- Carries one end of the spring-thrown shaft of a 10 kV load-break switch. Two per switch, two switches per substation, 240 a year.
- Seat: the flat face of a steel frame bar, 60 mm wide and 12 mm thick. The shaft's axis lies 25 mm above that face.
- Journal: steel, 19.92 mm in diameter. The shaft's shoulder and a side screen leave 25.5 mm along the axis.
- An arm on the switch sweeps over the bearing. Everything above the frame bar must stay within 48 mm of the shaft's axis.
- Load: a spring pulls with up to 1150 N, 55.5 mm outside the nearer bearing's middle, roughly along the frame bar. The bearings are 829 mm apart.
- Motion: 190° back and forth, slow under the hand and then a snap. Long idle spells, few operations a year.
- Dry and indoors. It must be possible to oil it in place.

The nearer bearing takes 1150 x 884.5 / 829 = 1.23 kN, because the spring hangs outside it. On a bore of 20 x 25 mm that is 2.5 MPa, which is light for tin bronze. A plain bore in a solid block is therefore enough, with no separate bush.

The block is sawn from cast CuSn12 bar, then drilled and reamed. It measures 25 x 80 x 45 mm. The 25 mm width fits between shoulder and screen with 0.5 mm to spare, and the reamed bore leaves the journal 0.08 mm.

Two M8 bolts pass down through the block, 56 mm apart, one on each side of the shaft. That leaves 13.5 mm of bronze between bore and bolt hole. With 80 mm of length the upper corners lie 44.7 mm from the axis, inside the sweeping arm.

A 3 mm hole leads from the top face straight into the bore for oil.

CAD program (FreeCAD, mm):

```python
"""Shaft bearing."""

import FreeCAD as App
import Part
from FreeCAD import Vector

JOURNAL_D = 20
BEARING = (25, 80, 45)
BEARING_H = 25
BEARING_BOLTS = 56
OIL_HOLE = 3
CLEAR = {5: 5.5, 6: 6.6, 8: 9, 10: 11, 12: 13.5, 16: 18.5, 20: 21, 30: 31}
X = Vector(1, 0, 0)
Z = Vector(0, 0, 1)

width, length, height = BEARING

block = Part.makeBox(width, length, height, Vector(-width / 2, -length / 2, 0))

journal = Part.makeCylinder(JOURNAL_D / 2, width + 2, Vector(-width / 2 - 1, 0, BEARING_H), X)
oil_hole = Part.makeCylinder(OIL_HOLE / 2, height - BEARING_H + 1, Vector(0, 0, BEARING_H), Z)
bolt_holes = [
    Part.makeCylinder(CLEAR[8] / 2, height + 2, Vector(0, y, -1), Z)
    for y in (-BEARING_BOLTS / 2, BEARING_BOLTS / 2)
]

result = block.cut(journal).cut(oil_hole)
for hole in bolt_holes:
    result = result.cut(hole)
result = result.removeSplitter()

Part.show(result)
```
